Design the upper skin of a drone's centre wing, 1,360 mm wide, for 120 aircraft a year. It sees sun, rain and 0.9 kPa of lift at 3 g. Tubes inside carry the bending, and light rigid foam is poured behind the skin once it is glued on.

The chord is 420 mm, tilted nose-up by 2.6°. Heights above it are 2.4, 4.9, 6.8, 8.9, 9.8, 9.8, 9.2 and 8.0 % at 1.25, 5, 10, 20, 30, 40, 50 and 60 %. From 72 % a straight run falls at 11.5° to 1 mm at the trailing edge. The lower skin meets it on the chord line, over two wooden nose strips, one on each side from 69 to 613 mm from the middle.

Passing through, at x behind the nose and y from the middle: bushes with 20 mm flanges (383, ±83); M6 bolts with 12 mm washers (337, ±635); 10 mm dowels out of the nose (y = ±50). Latch screws of 2.2 mm sit at x = 59 and 365, y = ±656 and ±670.

The tubes take the bending and the foam backs most of the skin, so the skin can be thin. It is vacuum-formed in ABS with a 0.7 mm wall, about 0.4 kg in one piece. A sintered skin would have to be thicker and made in several parts.

Parting the wing on its chord line lets this half draw straight off its tool. At the nose the edge stops 0.2 mm short of the line. The seam lies over the nose strips for four fifths of its length and is filled before painting.

All large openings are cut square to the straight rear run. They are 21.6 mm for the bushes and 14 mm for the bolts' washers. The bushes stand upright and the skin slopes by 14.1° there, so their flanges have 0.8 mm at the sides, 0.5 mm in front and only 0.3 mm behind. The dowels pass through notches 12 mm wide in the front edge. Eight 2.4 mm holes take the latch screws, which bite in the ribs below and not in the skin.

The part in CadQuery (millimetres):

```python
"""Centre upper skin. x runs forward from the nose, so places behind it are negative; y is to the left, and z up from the floor, 538 mm below the nose."""

import math
import cadquery as cq

FOIL_SKIN = 0.7
BOND = 0.15
EDGE = 1.0
WING_PARTING = 0.2
CLEAR = {2.2: 2.4, 3: 3.4, 3.5: 3.8, 4: 4.5, 5: 5.5, 6: 6.6}  # clearance holes
INCIDENCE = 2.6
WING_TOP = (((1.25, 2.4), (5, 4.9), (10, 6.8), (20, 8.9), (30, 9.8), (40, 9.8), (50, 9.2), (60, 8.0)), 72, 11.5)
SPLIT_Y = 680
ROOT_CHORD, WING_Z = 420, 518
WING_LATCH_XS = (-59, -365)
KNOB = (-383, 83)
BOOM_BOLT_X = -337
DOWEL_Y = 50
DOWEL_NOTCH = (12, 6)
BUSH = (20, 12, 7)
BOOM_Y = 635
LATCH_SET, LATCH_HOLES = (16, 8), ((-8, 0), (6, 0))  # middles of a latch and its keeper from the seam


def sin(degrees):
    return math.sin(math.radians(degrees))


def cos(degrees):
    return math.cos(math.radians(degrees))


def tan(degrees):
    return math.tan(math.radians(degrees))


def spot(body, start, way, x_dir):
    """The place on a body's skin that a ray meets first, with z outward."""
    start, way, x_dir = cq.Vector(start), cq.Vector(way), cq.Vector(x_dir)
    inside = cq.Edge.makeLine(start, start + way * 1000).intersect(body)
    point = min((v.Center() for v in inside.Vertices()), key=lambda p: (p - start).Length)
    normal = body.facesIntersectedByLine(start.toTuple(), way.toTuple())[0].normalAt(point)
    normal = normal * -1 if normal.dot(way) > 0 else normal
    return cq.Plane(point, x_dir - normal * normal.dot(x_dir), normal)


def foil_side(side, chord, inset):
    """One side of an aerofoil, x aft and y outward: its curve from the nose, and the straight run to the end."""
    table, straight, angle = side
    slope = tan(angle)
    height = lambda u: EDGE + (chord - u) * slope
    stations = [0, *(s / 100 for s, _ in table), straight / 100]
    points = [(0, 0), *((s * chord / 100, h * chord / 100) for s, h in table), (stations[-1] * chord, height(stations[-1] * chord))]
    roots = [s ** 0.5 for s in stations]
    tangents = [cq.Vector(0, points[1][1] / roots[1], 0), cq.Vector(1, -slope, 0) * (2 * roots[-1] * chord)]
    curve = cq.Edge.makeSpline([cq.Vector(x, y, 0) for x, y in points], tangents=tangents, parameters=roots, scale=False)
    runs = [0.12 * k / 18 + 0.88 * (k / 18) ** 2.2 for k in range(19)]
    points = [curve.positionAt(r) + curve.tangentAt(r).cross(cq.Vector(0, 0, 1)) * inset for r in runs]
    tangents = [curve.tangentAt(r) * curve.Length() for r in (0, 1)]
    curve = cq.Edge.makeSpline(points, tangents=tangents, parameters=runs, scale=False)
    return curve, cq.Edge.makeLine(points[-1], cq.Vector(chord, height(chord) - inset * math.hypot(1, slope), 0))


def foil_skin(side, chord, parting):
    """The edges of the upper skin's section, which parts from the lower at the chord."""
    outer, inner = (
        (curve.trim(curve.paramAt(parting / curve.Length()), curve.paramAt(1)), run)
        for curve, run in (foil_side(side, chord, inset) for inset in (0, FOIL_SKIN))
    )
    return [
        *outer,
        cq.Edge.makeLine(outer[1].endPoint(), inner[1].endPoint()),
        *inner[::-1],
        cq.Edge.makeLine(inner[0].startPoint(), outer[0].startPoint()),
    ]


def wing_skin(right, left):
    """Ruled between its two ends; the straight runs are true planes."""
    sides = [
        cq.Face.makeFromWires(cq.Wire.makePolygon([a.startPoint(), a.endPoint(), b.endPoint(), b.startPoint()], close=True))
        if a.geomType() == "LINE"
        else cq.Face.makeRuledSurface(a, b)
        for a, b in zip(right, left)
    ]
    ends = [cq.Face.makeFromWires(cq.Wire.assembleEdges(end)) for end in (right, left)]
    return cq.Solid.makeSolid(cq.Shell.makeShell([*sides, *ends]))


# The plane of the wing's section at the right end (origin at the nose, x aft, y up)
NOSE = cq.Plane(
    origin=(0, -SPLIT_Y, WING_Z + ROOT_CHORD * sin(INCIDENCE) + EDGE * cos(INCIDENCE)),
    xDir=(-cos(INCIDENCE), 0, -sin(INCIDENCE)),
    normal=(0, 1, 0),
)

right = [edge.moved(NOSE.location) for edge in foil_skin(WING_TOP, ROOT_CHORD, WING_PARTING)]
left = [edge.moved(cq.Location((0, 2 * SPLIT_Y, 0))) for edge in right]
body = wing_skin(right, left)
skin = cq.Workplane(obj=body)

UPPER_FLAT = spot(body, (KNOB[0], 0, 700), (0, 0, -1), (1, 0, 0))

# Square to the skin's straight run: for the bushes, the booms' bolts and the dowels.
dowel_x = UPPER_FLAT.toLocalCoords(NOSE.origin).x
bolt_x = (BOOM_BOLT_X - KNOB[0]) / UPPER_FLAT.xDir.x
notch_r = 2.5

bores = (
    cq.Workplane(UPPER_FLAT)
    .workplane(offset=-100)
    .pushPoints([(0, KNOB[1]), (0, -KNOB[1])])
    .circle((BUSH[0] + 1.6) / 2)
    .extrude(200)
)
bolts = (
    cq.Workplane(UPPER_FLAT)
    .workplane(offset=-100)
    .pushPoints([(bolt_x, BOOM_Y), (bolt_x, -BOOM_Y)])
    .circle(14 / 2)
    .extrude(200)
)
skin = skin.cut(bores).cut(bolts)

# The wing's dowels pass through its nose
for y in (DOWEL_Y, -DOWEL_Y):
    notch = (
        cq.Workplane(UPPER_FLAT)
        .workplane(offset=-100)
        .center(dowel_x, y)
        .rect(2 * DOWEL_NOTCH[1] - 2 * notch_r, DOWEL_NOTCH[0] - 2 * notch_r)
        .offset2D(notch_r)
        .extrude(200)
    )
    skin = skin.cut(notch)

# The screws of the wing latches, bedded on sealant
screws = [(side * (SPLIT_Y - LATCH_SET[0] + x), y) for x, y in LATCH_HOLES for side in (1, -1)]
for latch_x in WING_LATCH_XS:
    place = spot(body, (latch_x, 0, 700), (0, 0, -1), (0, 1, 0))
    skin = skin.cut(
        cq.Workplane(place)
        .workplane(offset=BOND + 2)
        .pushPoints(screws)
        .circle(CLEAR[2.2] / 2)
        .extrude(-5)
    )

result = skin
```
